Behind an opening in an upright sheet wall sit valves, hoses and electronics. We need a cover that a person with a hand tool can take off to change the hoses. Measure from the opening's centre on the wall's outer face: u forward, v up, w outward.

- Opening: 126 long (u) by 90 high (v), corners 8 radius.
- Nuts: M4, fixed in the wall at u ±71, v ±37.
- Above: a filter clip comes down to v 53, at u 40 to 50.
- Below: the wall bends outward into a foot, from v −56 down.
- A tray higher up sheds spilt water or dilute bleach from an edge at w 3, along the whole opening. Some may also run down the wall, and it should not get in.

The cover carries no load. Rooms are 15 to 30 °C. One per instrument, 400 instruments a year.

With no load to carry, a flat plate does the job: 156 × 100 mm, laser-cut from 2 mm aluminium 5052-H32, with no bends.

It laps the opening by 15 mm at each end, where the screws need the room: their centres lie 8 mm outside the opening and 7 mm inside the plate's edge. Above and below it laps by 5 mm, so liquid running down the wall meets the plate's edge before it reaches the opening. More overlap at the top isn't free, as the filter clip is only 3 mm away.

At 2 mm thick, its face stays 1 mm behind the line where the tray drips, so most of a fast spill falls past it. A drop is 4 to 5 mm across, though, so slow drips still wet the plate's upper edge. A thicker plate would catch more.

The four holes are 4.5 mm for M4. There is no gasket, so it sheds splashes but isn't watertight: water on its upper edge can creep behind the 5 mm lap and into the opening, which the brief doesn't allow. It needs a frame of soft closed-cell EPDM foam, 1 mm thick, between plate and wall. Squeezed by the screws, the foam leaves the plate's face still behind the tray's edge at w 3. The metal is bare, and bleach left on it will pit it.

The part in OpenSCAD (millimetres):

```openscad
// Service door. The opening's centre on the wall's outer face is at [20, 105, 77];
// u runs along +y, v along +z and w along +x.

$fn = 96;

T = 2;  // sheet
CLEAR_4 = 4.5;
SIDE = 20;
// in the wall, to the valves and their hoses
DOOR = [105, 77];
DOORWAY = [126, 90];
DOOR_PITCH = [142, 74];
CORNER = 4;
eps = 0.01;

// Two or four points about a centre.
function grid(centre, dx, dy = 0) = [
    for (x = dx == 0 ? [0] : [-dx / 2, dx / 2], y = dy == 0 ? [0] : [-dy / 2, dy / 2])
        centre + [x, y]
];

// Round holes through the sheet.
module holes(points, d) {
    for (p = points)
        translate([p[0], p[1], -eps])
            cylinder(d = d, h = T + 2 * eps);
}

module rounded_rectangle(size, r) {
    offset(r = r)
        square([size[0] - 2 * r, size[1] - 2 * r], center = true);
}

DOOR_SCREWS = grid(DOOR, DOOR_PITCH[0], DOOR_PITCH[1]);

module door() {
    translate([SIDE, 0, 0])
        rotate([90, 0, 90])
            difference() {
                translate(DOOR)
                    linear_extrude(height = T)
                        rounded_rectangle([DOOR_PITCH[0] + 14, DOORWAY[1] + 10], CORNER);
                holes(DOOR_SCREWS, CLEAR_4);
            }
}

door();
```
